Under a robot's nailing head hangs a skid that keeps bowed boards out of the works. Two upright frames, one on each side, hold it. Both are the same part, so we need 600 a year.

The skid's top lies 395 below the head plate. Take x along the frame, with zero shared by both plates. The head plate has M6 clearance holes at x −40, 30 and 110; the skid has them at x −10 and 45. In both plates the holes lie in one straight row, in the frame's middle plane. The screws come from outside the plates and reach 12 to 13 into the frame.

A board may drag the skid sideways, square to the frames, with 200 N, shared by the two. The nailing, at x −230, must stay visible from the side, and the head's weight counts against payload.

The screw rows lie in the frame's middle plane, so the simplest frame is a flat plate, tapped in its edges. That sets the thickness: M6 in a 12 mm edge leaves 3 of steel on each side. The holes are 15 deep, for screws that reach 12 to 13.

It is laser-cut from S235, which gives strong threads in so narrow an edge. The tapped holes are drilled in a jig, and the outer edges are broken with a chamfer mill.

The top is 190 wide for its three screws, the bottom 95 for two. Four windows save weight. The nail goes in 200 beyond the frame's foot, so the frame doesn't hide it from the side. The ribs beside them are about 20 wide or more.

Each frame takes 100 N sideways and, held at both ends, bends with 100 × 395 / 2 = 20 N·m at the plates. At the foot of the lower window, where two ribs of about 22 remain, it is 16 N·m and 16 MPa.

The model, in FreeCAD:

```python
"""Side frame."""

import math
import FreeCAD as App
import Part
from FreeCAD import Vector

Y, Z = Vector(0, 1, 0), Vector(0, 0, 1)
PITCH = {6: 1}
DRILL_POINT = 140


def grid(xs, ys, zs):
    return [Vector(x, y, z) for x in xs for y in ys for z in zs]


def rectangle(x0, x1, y0, y1, r=0):
    return [(x0, y0, r), (x1, y0, r), (x1, y1, r), (x0, y1, r)]


HEAD_PLATE_Z = -350
FOOT_Z = -755
FRAME_HEIGHT = HEAD_PLATE_Z - FOOT_Z - 10
THICKNESS = 12
FRAME_TOP, FRAME_FOOT = grid((-40, 30, 110), [0], [6]), grid((-10, 45), [-FRAME_HEIGHT], [6])
CORNERS = [(-30, -FRAME_HEIGHT), (65, -FRAME_HEIGHT), (75, -150, 30), (130, -90, 20),
           (130, 0), (-60, 0), (-60, -130, 20), (10, -255, 20)]
WINDOWS = [[(-35, -135, 8), (48, -270, 8), (52, -135, 8)],
           [(-2, -368, 8), (46, -368, 8), (40, -272, 8)],
           rectangle(-38, 20, -105, -30, 10),
           rectangle(42, 100, -85, -30, 10)]


def rounded(corners):
    """A closed outline as (start, middle, end) of each corner's arc; a sharp corner has no middle."""
    flat, arcs = [Vector(c[0], c[1], 0) for c in corners], []
    for k, corner in enumerate(corners):
        here, r = flat[k], corner[2] if len(corner) > 2 else 0
        if not r:
            arcs.append((here, None, here))
            continue
        back = (flat[k - 1] - here).normalize()
        ahead = (flat[(k + 1) % len(flat)] - here).normalize()
        half = back.getAngle(ahead) / 2
        leg = r / math.tan(half)
        middle = here + (back + ahead).normalize() * (r / math.sin(half) - r)
        arcs.append((here + back * leg, middle, here + ahead * leg))
    return arcs


def outline(corners):
    arcs, edges = rounded(corners), []
    for (start, middle, end), (following, _, _) in zip(arcs, arcs[1:] + arcs[:1]):
        if middle is not None:
            edges.append(Part.Arc(start, middle, end).toShape())
        if (following - end).Length > 1e-6:
            edges.append(Part.LineSegment(end, following).toShape())
    return Part.Face(Part.Wire(edges))


def tapped(at, out, size, depth):
    """The cutter of a blind tapped hole that starts at a point of a face which looks toward out."""
    inward = out * -1
    core, end = size - PITCH[size], depth + 2 * PITCH[size]
    tip = core / 2 / math.tan(math.radians(DRILL_POINT / 2))
    thread = Part.makeCylinder(size / 2, depth, at, inward)
    drill = Part.makeCylinder(core / 2, end, at, inward)
    point = Part.makeCone(core / 2, 0, tip, at + inward * end, inward)
    return thread.multiFuse([drill, point])


def make_side_frame():
    frame = outline(CORNERS).extrude(Z * THICKNESS)
    for window in WINDOWS:
        frame = frame.cut(outline(window).extrude(Z * THICKNESS))
    for points, out in ((FRAME_TOP, Y), (FRAME_FOOT, Y * -1)):
        for p in points:
            frame = frame.cut(tapped(p, out, 6, 15))
    return frame.removeSplitter()


result = make_side_frame()
Part.show(result)
```
